- Deck of a 1.05 kg indoor desk robot; one a year.
- Datum: centre line x 0, front panel's face y 0, y rearward, mm.
- Tyres beside it: x 56 to 82, y 108 to 172. The wheels push up 7.2 N in all at y 140, 39 behind the centre of mass.
- Motor brackets hang through it: 12 x 3, at x ±26.7 and ±48.5, y 119.4. Inner nuts need a spanner.
- Body on top, 104 wide: M3 at (±44.8, 18 and 172); edge pegs 10 long, 5 deep, at y 98, x ±45.8 to ±50.8.
- M3: caster (±15, 14.5 and 37.5); sensor blocks (±36, 50.5 and 64.5), (±57, 188 and 202); battery (±18, 73 and 211); boards (±41, 78 and 160), (±25, 26 and 56); front sensor (0, 19), its tongue 20 wide, back to y 13.5.
- Bumper posts: 2.2 mm tapping screws at x ±57.25 and ±66.75, y 215; lips from y 222.1.
- Plugged leads pass at (12, 65), (-38, 35), (±24, 65), (±43, 190).

Nearly everything here is a hole or slot at an exact place in one plane, so I laser-cut it from 3 mm acrylic.

The waist is 104 wide, which leaves 4 mm to each tyre. Wings 147 wide start at y 180, about 8 mm behind the tyres, and carry the rear sensors and bumper posts. The plate ends at y 222, just ahead of the posts' lips, so they can press on its edge.

The bracket slots have 0.2 mm play, with a notch beside each inner one for the spanner. The body's screw holes are 4 mm, because the pegs locate it. Lead holes are 9 mm, and three 20 x 27 vents lie on the centre line.

The narrowest section, at y 125, keeps about 46 mm of width. Even the wheels' whole moment about the centre of mass, 7.2 x 39 = 281 N mm, would give only 281 / (46 x 3²/6) = 4.1 MPa there. The sharp slot corners are the risk in a drop.

The part in build123d (millimetres):

```python
"""Chassis plate."""

from build123d import *

SIDES = (1, -1)  # left, right
M3_CLEAR, M2_CLEAR = 3.4, 2.4
INSERT_D = 4
TYRE_D = 68
AXLE_Y = 140
AXLE_Z = TYRE_D / 2
CASE_W = 18.8
CASE_H = 22
MOUNT_OFFSET = 20.6
PLATE_L, PLATE_W, WAIST_W, PLATE_T, PLATE_FRONT = 220, 147, 104, 3, 2
WING_Y = 180
PLATE_Z = AXLE_Z + CASE_H / 2
BRACKET_W = 12
SLOT_PLAY = 0.2
NUT_NOTCH = (11, 15)
CASE_X = 47 - CASE_W / 2
MOUNT_Y = AXLE_Y - MOUNT_OFFSET
BRACKET_X = [CASE_X + s * (CASE_W + PLATE_T) / 2 for s in SIDES]  # outer, inner
WIRE_HOLE = 9
RISER_Y, EDGE_WAY_X, REAR_WAY = 65, 24, (43, 190)
MOTOR_WAYS = [(12, RISER_Y), (-38, 35)]
WIRE_WAYS = [*MOTOR_WAYS, *[(s * x, y) for x, y in ((EDGE_WAY_X, RISER_Y), REAR_WAY) for s in SIDES]]
VENT, VENTS_Y = (20, 27), (100, 135, 170)
SWIVEL_Y = 26
CASTER_PITCH = (30, 23)
CASTER_HOLES = [(i * CASTER_PITCH[0] / 2, SWIVEL_Y + j * CASTER_PITCH[1] / 2) for i in SIDES for j in SIDES]
SHELL_W = 104
WALL = 1.2
INNER_W = SHELL_W - 2 * WALL
FRAME_D = 5
RIBS_Y = (62, 104, 138, 172)
JOINT_PLAY = 0.3
FOOT_D = 10
FOOT_HOLE = 4
FEET_Y = (18, RIBS_Y[-1])
FOOT_X = INNER_W / 2 - FOOT_D + INSERT_D
PEG_Y, PEG_W = 98, 10  # each frame's peg in the plate's edge
BLOCK_SCREWS = [(-17, s * 7) for s in SIDES]
FRONT_BLOCK = (53, 57.5)
REAR_BLOCK = (PLATE_W / 2 + 0.5, 195)  # in the tyres' tracks, 55 behind the axle
MOUNT_W, MOUNT_TONGUE, MOUNT_SCREW_Y = 20, 13.5, 19
SWITCH_AT = (62, 215)
SWITCH_PITCH = 9.5
SWITCH_HOLES = [(side * SWITCH_AT[0] + s * SWITCH_PITCH / 2, SWITCH_AT[1]) for side in SIDES for s in SIDES]
BANK_L = 144
BANK_Y = 69
CRADLE_T = 12
CRADLE_WALL = 2
CRADLE_LEG_X = 18
PAD_ROOM = 2
CRADLES_Y = (BANK_Y - CRADLE_WALL, BANK_Y + BANK_L + PAD_ROOM + CRADLE_WALL)  # their outer faces
CRADLE_HOLES = [(s * CRADLE_LEG_X, y + way * CRADLE_T / 2) for y, way in zip(CRADLES_Y, SIDES) for s in SIDES]
CARRIER_Y = 119
CARRIER_PITCH = (82, 82)
POWER_Y = 41
POWER_PITCH = (50, 30)
STANDOFFS = [(i * w / 2, y + j * d / 2) for y, (w, d) in ((CARRIER_Y, CARRIER_PITCH), (POWER_Y, POWER_PITCH)) for i in SIDES for j in SIDES]


def place(origin, x_dir, z_dir):
    return Plane(origin=origin, x_dir=x_dir, z_dir=z_dir).location


X = Vector(1, 0, 0)
Z = Vector(0, 0, 1)
BLOCK = [place((s * x, y, PLATE_Z), s * X, Z) for x, y in (FRONT_BLOCK, REAR_BLOCK) for s in SIDES]
BLOCK_HOLES = [tuple((b * Pos(*p)).position)[:2] for b in BLOCK for p in BLOCK_SCREWS]
FEET = [(s * FOOT_X, y) for s in SIDES for y in FEET_Y]

with BuildPart() as plate:
    with BuildSketch() as outline:
        with Locations((0, PLATE_FRONT)):
            Rectangle(WAIST_W, PLATE_L, align=(Align.CENTER, Align.MIN))
        with Locations((0, WING_Y)):
            Rectangle(PLATE_W, PLATE_FRONT + PLATE_L - WING_Y, align=(Align.CENTER, Align.MIN))
        fillet(outline.vertices().group_by(Axis.Y)[0], 10)
        fillet(outline.vertices().filter_by(lambda v: v.Y > WING_Y - 1), 4)
        # notches for the sensor mount's tongue and the frames' pegs
        RectangleRounded(MOUNT_W + JOINT_PLAY, 2 * MOUNT_TONGUE + 1, 1, mode=Mode.SUBTRACT)
        with Locations(*[(s * INNER_W / 2, PEG_Y) for s in SIDES]):
            RectangleRounded(2 * (FRAME_D + JOINT_PLAY), PEG_W + 2 * JOINT_PLAY, 0.6, mode=Mode.SUBTRACT)
        # seats of the motor brackets, with room for a spanner on the upper nut
        with Locations(*[(s * (BRACKET_X[0] + PLATE_T), MOUNT_Y) for s in SIDES]):
            Rectangle(3 * PLATE_T + SLOT_PLAY, BRACKET_W + SLOT_PLAY, mode=Mode.SUBTRACT)
        with Locations(*[(s * BRACKET_X[1], MOUNT_Y) for s in SIDES]):
            Rectangle(PLATE_T + SLOT_PLAY, BRACKET_W + SLOT_PLAY, mode=Mode.SUBTRACT)
        with Locations(*[(s * (BRACKET_X[1] - PLATE_T / 2 - NUT_NOTCH[0] / 2), MOUNT_Y) for s in SIDES]):
            RectangleRounded(*NUT_NOTCH, 1.5, mode=Mode.SUBTRACT)
        # ways for wires and air
        with Locations(*WIRE_WAYS):
            Circle(WIRE_HOLE / 2, mode=Mode.SUBTRACT)
        with Locations(*[(0, y) for y in VENTS_Y]):
            RectangleRounded(*VENT, 6, mode=Mode.SUBTRACT)
        with Locations(*CASTER_HOLES, *BLOCK_HOLES, *CRADLE_HOLES, *STANDOFFS, (0, MOUNT_SCREW_Y)):
            Circle(M3_CLEAR / 2, mode=Mode.SUBTRACT)
        with Locations(*FEET):
            Circle(FOOT_HOLE / 2, mode=Mode.SUBTRACT)
        with Locations(*SWITCH_HOLES):
            Circle(M2_CLEAR / 2, mode=Mode.SUBTRACT)
    extrude(amount=PLATE_T)

result = plate.part
```
